The tank of a spraying quadcopter hangs between four upright leg tubes. One of these parts joins each corner of the tank to its leg.

Datum: the leg's axis, and the underside of the tank's ear.
- Leg: aluminium tube, 18 mm outside, 1.5 mm wall. It must be free to slide through during assembly and mustn't be drilled here. Its straight part ends 7 mm below the ear.
- Ear: rests on this part; 13 mm thick, rounded to 11.5 mm radius about a vertical M4 bolt, 24.1 mm from the leg's axis.
- Load at the bolt: about 23 N down in hover, 340 N in the hardest landing.
- Reachable with a hand key from the side.
- Outdoors, with crop spray.
- 600 a year.

The leg may not be drilled, so the part grips it: a ring of 18.2 mm bore and 23 mm outside, slit and drawn shut by one M3 screw in a lug that faces away from the tank. Slack, it lets the leg slide through.

The ear rests on a 4 mm tab, 14 mm wide, with a 4.5 mm hole. The ring is 10 mm high and rises beside the ear with 1.1 mm to spare. Its lower face is level with the tab's, 4 mm under the ear, so it stays on the straight part of the leg.

In the hard landing the tab bends with 340 N x 12.6 mm = 4.3 N m, or 115 MPa at the ring. 7075 carries that easily and gives the short M3 thread strength. Only friction holds the height, which needs a drop test; a slip would end after 3 mm, where the leg bends.

It is milled from above, chamfered at the bore from below, drilled and tapped from the side, then slit with a saw. Bare 7075 would corrode in the spray, so it is anodised last.

The model, in build123d:

```python
"""Tank bracket. The origin lies on the leg's axis, level with the lower face, 4 mm under the ear; the tank is toward -y."""

import math
from build123d import *

EDGE = 0.5  # lead-in chamfer
M3 = 3
M3_CLEAR = 3.4
M4_CLEAR = 4.5
LEG_R = 174
LEG_D = 18
LEG_XY = LEG_R / math.sqrt(2)
SOCKET_D = 23
LEG_BORE = LEG_D + 0.2
LUG_REACH, LUG_W, LUG_H, LUG_SCREW, SLIT_W, LUG_FILLET = 20, 11, 10, 15.5, 1.5, 3.2  # the slit clamp
SAW_D, SAW_Y = 40, 25  # the slitting saw and its path
BRACKET_TAB_T, BRACKET_TAB_W = 4, 14
EAR_XY = 106
BRACKET_REACH = (LEG_XY - EAR_XY) * math.sqrt(2)
ON = (Align.CENTER, Align.CENTER, Align.MIN)
UNDER = (Align.CENTER, Align.CENTER, Align.MAX)


def revolved(profile, axis=Axis.Z):
    """A turned body from its (radius, place along the axis) outline."""
    with BuildPart() as body:
        with BuildSketch(Plane.XZ):
            Polygon(*(profile if axis == Axis.Z else [(x, r) for r, x in profile]), align=None)
        revolve(axis=axis)
    return body.part


def lead_in(d):
    """The chamfer at the mouth of a bore that runs toward +z."""
    return revolved([(0, 0), (d / 2 + EDGE, 0), (d / 2 - EDGE, 2 * EDGE), (0, 2 * EDGE)])


def slit_clamp(outside):
    """A clamp ring round a leg in plan, with its lug toward +y."""
    with BuildSketch() as plan:
        Circle(outside / 2)
        Rectangle(LUG_W, LUG_REACH, align=(Align.CENTER, Align.MIN))
        fillet(plan.vertices().group_by(Axis.Y)[-2], LUG_FILLET)
    return plan.sketch


def clamp_cuts(z):
    """Sawn slit, clearance hole and thread of a clamp whose lug begins at z."""
    with BuildPart() as cuts:
        with BuildSketch(Plane.YZ):
            with Locations((SAW_Y, z + LUG_H / 2)):
                SlotCenterToCenter(LUG_H, SAW_D, rotation=90)
        extrude(amount=SLIT_W / 2, both=True)
        with Locations(Pos(0, LUG_SCREW, z + LUG_H / 2) * Rot(0, 90, 0)):
            Cylinder(M3_CLEAR / 2, LUG_W, align=ON)
            Cylinder(M3 / 2, LUG_W, align=UNDER)
    return cuts.part


with BuildPart() as bracket:
    extrude(slit_clamp(SOCKET_D), amount=LUG_H)
    with BuildSketch() as tab:
        Circle(SOCKET_D / 2)
        with Locations((0, -BRACKET_REACH / 2)):
            SlotCenterToCenter(BRACKET_REACH, BRACKET_TAB_W, rotation=90)
        fillet([v for v in tab.vertices() if -SOCKET_D / 2 < v.Y < 0 and abs(abs(v.X) - BRACKET_TAB_W / 2) < 0.01], LUG_FILLET)
        with Locations((0, -BRACKET_REACH)):
            Circle(M4_CLEAR / 2, mode=Mode.SUBTRACT)
    extrude(amount=BRACKET_TAB_T)
    Cylinder(LEG_BORE / 2, LUG_H, align=ON, mode=Mode.SUBTRACT)
    add(lead_in(LEG_BORE), mode=Mode.SUBTRACT)
    add(clamp_cuts(0), mode=Mode.SUBTRACT)

result = bracket.part
```
